Design the piece that joins a motor bracket to the end of a drone's arm. The datum is where the rotor axis (z) crosses the arm's axis (x, outward).
- Arm: carbon tube, 16 mm outside, ending at x = 15. A 2.5 mm vertical glass-fibre pin through it at x = 6, 24 mm long, sets the angle and radius.
- Bracket: flat wall at x = 16, 28 mm wide, with four 3.4 mm holes at y = ±9, z = ±8, screwed from outside with M3 x 8 through 3 mm.
- Motors turn above and below. Their 11 mm bosses come to z = ±13, and their 28 mm bells to z = ±18.
- Load: 18 N along z at the rotor axis, and 0.15 N m about it when one rotor runs alone.
- The tube must be removable and must not be crushed or drilled further.
- Used in air and fresh water, where bare metal on carbon corrodes. 40 a year.

A slit clamp grips the tube all round and comes off again once the glued pin is warmed and driven out. I mill it from 6061-T6 and anodise it all over, bore included, so that no bare aluminium touches the carbon.

The block is 24 mm long, 28 mm wide like the bracket, and 24 mm high. That leaves 1 mm to the turning bosses at z = ±13. A 1 mm slit opens the 16 mm bore to one side.

Two M3 pinch screws cross the slit at y = 11. Their heads sit outside the bosses and under the bells. They stand at x = -4 and 3 because the bracket's blind holes, 9 mm deep plus the drill point, reach in to about x = 6.

Those four holes have 7 mm of thread for the 5 mm of screw that arrives. A 2.5 mm hole at x = 6 takes the pin, which sets the block upright before the screws are pinched.

The part in CadQuery (millimetres):

```python
"""Pod block. A slit clamp on the tube's end. A dowel sets it level, and it is pinched before the bracket goes on."""

import math
import cadquery as cq

ROTOR_RADIUS = 310
M3 = 3
M3_CLEAR = 3.4
M3_CORE = 2.5
DRILL_POINT = 118
EDGE_BREAK = 0.4
TUBE_D = 16
TUBE_START = 15
TUBE_LENGTH = 310
DOWEL_D = 2.5
DOWEL_IN = 9  # from the tube's end
BRACKET_W = 28
WEB_GAP = 16
WEB_SCREW_Y, WEB_SCREW_Z = 9, 8
BLOCK_L, BLOCK_H, BLOCK_SLIT, PINCH_X, PINCH_Y = 24, 24, 1, (-4, 3), 11
BLOCK_THREAD, BLOCK_PILOT = 7, 9
BLOCK_DOWEL_X = TUBE_START + TUBE_LENGTH - DOWEL_IN - ROTOR_RADIUS
SIGNS = ((1, 1), (-1, 1), (-1, -1), (1, -1))


def blind_hole(d, depth, core, pilot):
    """A hole from z = 0 downward: d to its depth, then the drill's core and point."""
    point = core / 2 / math.tan(math.radians(DRILL_POINT / 2))
    step = [(d / 2, -depth), (core / 2, -depth)] if d > core else []
    return (
        cq.Workplane("XZ")
        .polyline([(0, 0), (d / 2, 0), *step, (core / 2, -pilot), (0, -pilot - point)])
        .close()
        .revolve(360, (0, 0), (0, 1))
    )


WEB_HOLES = [(a * WEB_SCREW_Y, b * WEB_SCREW_Z) for a, b in SIGNS]

block = (
    cq.Workplane("XY", origin=(WEB_GAP - BLOCK_L / 2, 0, 0))
    .box(BLOCK_L, BRACKET_W, BLOCK_H)
    .edges("|X")
    .chamfer(EDGE_BREAK)
    .faces("<X")
    .workplane(origin=(WEB_GAP - BLOCK_L, 0, 0))
    .cskHole(TUBE_D, TUBE_D + 2 * EDGE_BREAK, 90)
)
block = block.cut(cq.Workplane("XY").box(2 * BLOCK_L, BRACKET_W, BLOCK_SLIT, centered=(True, False, True)))

pinch = cq.Workplane("XY").pushPoints([(x, PINCH_Y) for x in PINCH_X])
block = block.cut(pinch.circle(M3_CLEAR / 2).extrude(BLOCK_H))
block = block.cut(pinch.circle(M3 / 2).extrude(-BLOCK_H))

block = block.cut(cq.Workplane("XY").center(BLOCK_DOWEL_X, 0).circle(DOWEL_D / 2).extrude(BLOCK_H, both=True))

hole = blind_hole(M3, BLOCK_THREAD, M3_CORE, BLOCK_PILOT).val()
block = block.cut(
    cq.Workplane("YZ", origin=(WEB_GAP, 0, 0))
    .pushPoints(WEB_HOLES)
    .eachpoint(lambda loc: hole.moved(loc), useLocalCoordinates=True)
)

result = block
```
